We need 2,000 a year of a small bearing for a gripper's cranks, one in each side of a crank.

Take the crank's side face as zero. The crank is 9 mm thick, hardened, with a 14 mm H6 bore and a hub of 20 mm diameter. It turns on a ground steel sleeve of 11.97 mm, back and forth through 35°. The crank works in a slot 14.3 mm wide in the jaw, and the two bearings must also keep it centred there without rubbing on its faces. If a finger jams, each bearing takes about 910 N.

At assembly the sleeve is pushed through blind, and the crank may lie about 1 mm off centre. Its end has a 0.3 mm chamfer. Grease is renewed only at long intervals, so leave some room for a supply.

Slow rocking on hard steel, with rare grease, calls for phosphor bronze, turned from bar.

The shank is 14.04 mm, a 0.04 mm press fit, and 4 mm long. Two of them leave 1 mm free in the middle of the 9 mm crank, which holds grease. The bore is cut to 12.02 mm and closes by about 0.02 when pressed in, so it runs with 0.03 mm on the sleeve.

A flange 18 mm across and 2.5 thick stays inside the hub's outline. With one on each side the crank measures 14.0 mm, and floats in the 14.3 mm slot with 0.3 mm to spare.

The flange's mouth is opened by 1 mm at 45°. Together with the sleeve's chamfer it catches a crank that lies off centre. That leaves 5.2 mm of plain bore, which bears 910 / (12 × 5.2) = 15 MPa in a jam.

The part in FreeCAD (millimetres):

```python
"""Crank bush. The flange seats on z = 0. Its mouth and the sleeve's chamfer centre the crank from wherever the sleeve's end leaves it."""

import FreeCAD as App
import Part
from FreeCAD import Vector

EDGE = 0.3
CRANK_BORE = 14
HUB_BUSH_BORE, HUB_BUSH_L, HUB_BUSH_TIGHT, HUB_FLANGE_D, HUB_FLANGE_T, HUB_LEAD_IN = 12.02, 4, 0.04, 18, 2.5, 1


def revolved(*outline):
    """A solid of revolution about z, from (radius, z) corners."""
    points = [Vector(r, 0, z) for r, z in outline]
    face = Part.Face(Part.makePolygon(points + points[:1]))
    return face.revolve(Vector(0, 0, 0), Vector(0, 0, 1), 360)


def crank_bush_outline():
    """(radius, z) of the outside, from the shank's end to the flange's rim."""
    shank = (CRANK_BORE + HUB_BUSH_TIGHT) / 2
    return [(shank - EDGE, -HUB_BUSH_L), (shank, EDGE - HUB_BUSH_L), (shank, 0), (HUB_FLANGE_D / 2, 0)]


bore, rim = HUB_BUSH_BORE / 2, HUB_FLANGE_D / 2
bush = revolved((bore, EDGE - HUB_BUSH_L), (bore + EDGE, -HUB_BUSH_L), *crank_bush_outline(), (rim, HUB_FLANGE_T - EDGE),
                (rim - EDGE, HUB_FLANGE_T), (bore + HUB_LEAD_IN, HUB_FLANGE_T), (bore, HUB_FLANGE_T - HUB_LEAD_IN))

result = bush
Part.show(result)
```
